On a 23-string zither, this bridge ends the sounding length at the tail and turns the strings down over the end of the box. Sizes run from the box's tail edge, on top of the soundboard.
- A loose 2.5 mm metal rod, 204 mm long, carries the strings 11 mm in from the edge, its top 9.6 mm above the soundboard.
- From there the strings run over the edge and straight down to pins in the end face.
- They are spread over 179 mm of a 230 mm edge.
- Tension: up to 178 N each, 4.1 kN in all, so the bridge is pushed down and inward with 4.1 kN each way.
- Plain steel wire, 0.4 to 0.55 mm, touches it.
- Glued to the soundboard; 3,000 a year.

The strings turn through a right angle here, so the outer top edge is rounded to 8 mm: a sharp corner would kink the wire.

The bridge is maple, with no metal at this edge. At full tension 0.4 mm wire presses on it with 178 / (8 x 0.4) = 56 MPa, more than maple takes across the grain. New strings therefore bed in and need retuning until they settle. A second metal rod at the edge would avoid that, at the price of another piece; I accept the settling.

The base is 17.5 mm wide and 228 mm long, almost the whole edge, because the glue takes the inward push: 4,100 / (17.5 x 228) = 1 MPa of shear.

The bridge is 8.5 mm high. A round groove 1.4 mm deep holds the rod, which stands 1.1 mm proud, so the sounding length ends on metal. One constant section means that it can be profiled as a strip. It is lacquered with the box.

CAD program (CadQuery, mm):

```python
"""Tail bridge."""

import cadquery as cq

STRING_Z = 9.6
BRIDGE_H = 8.5
TAIL_BRIDGE_W, TAIL_BRIDGE_TOP, TAIL_BRIDGE_L, TAIL_BRIDGE_R = 17.5, 16, 228, 8  # new strings bed into its round back, then hold their pitch
TAIL_ROD_D = 2.5
TAIL_ROD_BACK = 11
TAIL_SECTION = [(-TAIL_BRIDGE_W, 0), (0, 0), (0, BRIDGE_H), (-TAIL_BRIDGE_TOP, BRIDGE_H)]

bridge = (
    cq.Workplane("XZ")
    .polyline(TAIL_SECTION)
    .close()
    .extrude(TAIL_BRIDGE_L / 2, both=True)
    .edges(">Z")
    .edges(">X")
    .fillet(TAIL_BRIDGE_R)
)
rod = (
    cq.Workplane("XZ")
    .moveTo(-TAIL_ROD_BACK, STRING_Z - TAIL_ROD_D / 2)
    .circle(TAIL_ROD_D / 2)
    .extrude(TAIL_BRIDGE_L / 2, both=True)
)

result = bridge.cut(rod)
```
